Design the grip of a captive thumbscrew, which is also the handle for pulling a tray from its bay. z runs outwards from the faceplate, in mm; positions are with the screw drawn out.

- Screw: knurled collar 6.0 across from z = 10 to 11.6, then a head 5.2 across to z = 12.4, with a screwdriver recess that must stay reachable. Finger torque passes through the collar.
- Fixed ferrule: body 5.0 across, with a flange 6.0 across from z = 5.3 to 6. The grip must hook behind this flange when pulled, and float 0.3 each way round body and flange.
- Travel: 4 inwards, without touching the faceplate.
- Room: radius 4.3 round the axis, and 15 out from the faceplate.

It bears a 50 N pull and is handled with dry fingers. Allow for 20,000 a year.

The grip can only hook behind a fixed flange if its end is closed in after fitting. I therefore turn it from 6061-T4 aluminium, ductile enough to roll a thin lip. The lip's 5.6 opening clears the ferrule's body by 0.3, and the 6.6 bore clears the flange by the same.

The lip is 0.45 thick, and about 0.35 at its rounded corner. A 50 N pull bends it there to about 47 MPa when centred. It ends at z = 4.85, so 0.85 remains to the faceplate after the 4 mm travel.

A 5.9 seat grips the screw's 6.0 collar, and a shoulder above it takes the push of the finger. The 5.3 eye leaves the recess open. Outside it is 7.6 across, inside the room even when floated, with 30 straight knurls for turning.

The part in CadQuery (millimetres):

```python
"""Knob. Its thin skirt is rolled in under the ferrule's flange."""

import cadquery as cq

FLOAT = 0.3  # each way, in bore, lip and flange, so that the screw finds the bay's thread
FERRULE_D = 5
FLANGE_D = 6
FLANGE_Z = 5.3
KNOB_D, KNOB_TOP, KNOB_CHAMFER, KNOB_EYE = 7.6, 12.4, 0.4, 5.3
KNOB_BORE, KNOB_SEAT = FLANGE_D + 2 * FLOAT, 5.9
LIP_T, LIP_D, LIP_R = 0.45, FERRULE_D + 2 * FLOAT, 0.7  # the lip's inside
LIP_Z, SKIRT_D = FLANGE_Z - LIP_T, KNOB_BORE + 2 * LIP_T
SKIRT_END = LIP_Z - 0.2  # before the lip is rolled
KNURLS, KNURL_DEPTH, KNURL_Z = 30, 0.15, 6
HEAD_Z = 10
COLLAR_TOP = 11.6
rolled = True

r, bore, skirt = KNOB_D / 2, KNOB_BORE / 2, SKIRT_D / 2
section = cq.Workplane("XZ")
if rolled:
    section = (
        section.moveTo(bore, FLANGE_Z)
        .lineTo(LIP_D / 2, FLANGE_Z)
        .lineTo(LIP_D / 2, LIP_Z)
        .lineTo(skirt - LIP_R, LIP_Z)
        .tangentArcPoint((skirt, LIP_Z + LIP_R), relative=False)
    )
else:
    section = section.moveTo(bore, SKIRT_END).lineTo(skirt, SKIRT_END)

knob = (
    section.lineTo(skirt, KNURL_Z - KNURL_DEPTH)
    .lineTo(r, KNURL_Z)
    .lineTo(r, KNOB_TOP - KNOB_CHAMFER)
    .lineTo(r - KNOB_CHAMFER, KNOB_TOP)
    .lineTo(KNOB_EYE / 2, KNOB_TOP)
    .lineTo(KNOB_EYE / 2, COLLAR_TOP)
    .lineTo(KNOB_SEAT / 2, COLLAR_TOP)
    .lineTo(KNOB_SEAT / 2, HEAD_Z)
    .lineTo(bore, HEAD_Z)
    .close()
    .revolve(360, (0, 0, 0), (0, 1, 0))
)

knurl = (  # straight knurl
    cq.Workplane("XY", origin=(0, 0, KNURL_Z - KNURL_DEPTH))
    .polarArray(r, 0, 360, KNURLS)
    .polygon(4, 2 * KNURL_DEPTH)
    .extrude(KNOB_TOP)
)

result = knob.cut(knurl)
```
